- Sits on the back of a comb that slides vertically between two working heights, 120 mm apart. A pawl's beak must hold the comb at either height by blocking this part.
- Datum: the beak's underside z 0; tool centreline y 0.
- Beak: hardened stainless, 5 mm high. Closed, it reaches to y 39; open, it withdraws to y 32. It stays at its height while the comb moves.
- With the comb low the part must lie just under the beak, with the comb high just over it. The comb may move less than 0.5 mm either way.
- Between the two heights the part must keep the open beak from closing; that holds the comb's carriage at home.
- Room: 10 mm between the comb's back plate and the plate behind it; the pawl's body ends at y 32, guide blocks begin at y 45.
- Force on either end: up to 35 N, from the hand and the balancing springs.
- It must not shed particles when struck. 20 a year.

The two end faces hold the comb, and their distance follows from the motion: 120 mm of travel, less the 5 mm beak, less 0.3 mm of play at each end. That makes the bar 114.4 mm long.

It is 10 mm wide, from y 34 to y 44. The open beak passes it by about 2 mm, the closed one overlaps it by 5 mm, and the guide blocks are 1 mm away. At 8 mm thick it keeps 2 mm from the plate behind. Its side at y 34 runs unbroken from end to end, to keep the beak from closing between the heights.

I mill it from stainless 303 bar. Anodised aluminium would carry 35 N, but repeated knocks from a hard beak could chip its coating.

Both ends and the holes come from one zero, because the length sets the sum of the two plays. The comb's 4.5 mm screw holes let the bar sit 0.25 mm high or low, which could leave 0.55 mm at one end. So it is set in place, with the comb low. The plates and a guide block keep a straight feeler out, so a 0.3 mm steel strip, bent up at one end, is laid on the bar from above and the beak closed over it. The bar is lifted against the strip by its slack screws, which are then tightened. Two M4 threads right through, 70 mm apart, take screws from the comb's front, so no heads stand in the narrow gap.

The part in build123d (millimetres):

```python
"""Interlock bar. Its origin lies on the tool's centreline, on the rear face of the comb's back plate; with the comb low, the beak's underside is at z 108.5."""

import math
from typing import NamedTuple
from build123d import *

X = Vector(1, 0, 0)
HANGING = (Align.CENTER, Align.CENTER, Align.MAX)
THREAD_PITCH = {2.5: 0.45, 3: 0.5, 4: 0.7, 5: 0.8, 6: 1, 8: 1.25, 10: 1}  # M10 is fine
TAP_DRILL = {2.5: 2.05, 3: 2.5, 4: 3.3, 5: 4.2, 6: 5, 8: 6.8, 10: 9}
CAP, BUTTON, COUNTERSUNK, HEXAGON, SHOULDER = "ISO4762", "ISO7380", "ISO10642", "ISO4017", "low-head shoulder screw"
HEADS = {  # diameter, height, key
    CAP: {3: (5.5, 3, 2.5), 4: (7, 4, 3), 5: (8.5, 5, 4), 6: (10, 6, 5), 8: (13, 8, 6)},
    BUTTON: {2.5: (4.7, 1.4, 1.5), 4: (7.6, 2.2, 2.5), 5: (9.5, 2.75, 3), 6: (10.5, 3.3, 4), 8: (14, 4.4, 5)},
    COUNTERSUNK: {3: (6.72, 1.86, 2)},
    HEXAGON: {4: (8.1, 2.8, 7)},
    SHOULDER: {5: (10, 3, 3)},
}
HEAD_UNDER = 0.2  # of a sunk head, below the face


class Guide(NamedTuple):
    """A miniature ball rail with its block, at catalogue sizes."""

    width: float
    rail_h: float
    sink: float
    pitch: float
    holes: int
    length: float
    height: float
    block_w: float
    block_l: float
    body_l: float
    block_gap: float
    across: float
    along: float
    thread: float


BATCH_GUIDE = Guide(9, 6.5, 3.5, 20, 16, 315, 10, 20, 28.9, 18.9, 2, 15, 10, 3)  # MGN9C
UPRIGHT_X = (751, 766)
BATCH_RISE = 120  # the comb's travel, from stop to stop
BACK_X = (729, UPRIGHT_X[0] - BATCH_GUIDE.height)
SPLIT_Z = 134.5
PUSH_BAR_T = 8
PAWL_Z = 122
PAWL_HEAD = 126
BEAK_H = 5
BEAK_PLAY = 0.3
LOCK_BAR_Y, LOCK_BAR_SCREW_Z = (34, 44), (151, 221)
LOCK_BAR_Z = (PAWL_Z + PAWL_HEAD + BEAK_PLAY - BATCH_RISE, PAWL_Z + PAWL_HEAD - BEAK_H - BEAK_PLAY)


def span(ends):
    return abs(ends[1] - ends[0])


def facing(point, way, across=None):
    """A place whose z points along way, and whose x along across."""
    return Plane(origin=point, z_dir=way, x_dir=across).location


def seats(points, way):
    return [facing(point, way) for point in points]


class Screws(NamedTuple):
    """Like screws: grip is what they pass through, sink the depth of their counterbores."""

    standard: str
    d: float
    length: float
    grip: float
    sink: float
    places: list


def sunk(d, length, thickness, mouths):
    """Cap screws through a piece of this thickness, their heads just under its face."""
    sink = HEADS[CAP][d][1] + HEAD_UNDER
    return Screws(CAP, d, length, round(thickness - sink, 2), sink, [at * Pos(Z=-sink) for at in mouths])


BACK_AT = Pos(BACK_X[1], 0, SPLIT_Z)
LOCK_BAR_SCREWS = sunk(4, 14, span(BACK_X), seats([(BACK_X[0], sum(LOCK_BAR_Y) / 2, z) for z in LOCK_BAR_SCREW_Z], -X))


def block(at, xs, ys, zs, mode=Mode.ADD):
    with Locations(at.inverse() * Pos(sum(xs) / 2, sum(ys) / 2, sum(zs) / 2)):
        Box(span(xs), span(ys), span(zs), mode=mode)


def drill(at, places, d, start, end):
    """Holes from start to end below each of the places."""
    with Locations(*[at.inverse() * place * Pos(Z=-start) for place in places]):
        Cylinder(d / 2, end - start, align=HANGING, mode=Mode.SUBTRACT)


def thread_depth(screws):
    """The thread runs a pitch and a half past the screw's tip, to the next half millimetre."""
    return math.ceil(2 * (screws.length - screws.grip + 1.5 * THREAD_PITCH[screws.d])) / 2


def tapped_holes(at, screws, through=0):
    end = screws.grip + (through or thread_depth(screws))
    drill(at, screws.places, screws.d, screws.grip, end)
    if not through:
        drill(at, screws.places, TAP_DRILL[screws.d], end, end + 2 * THREAD_PITCH[screws.d])


with BuildPart() as bar:
    block(BACK_AT, (BACK_X[1], BACK_X[1] + PUSH_BAR_T), LOCK_BAR_Y, LOCK_BAR_Z)
    tapped_holes(BACK_AT, LOCK_BAR_SCREWS, through=PUSH_BAR_T)

result = bar.part
```
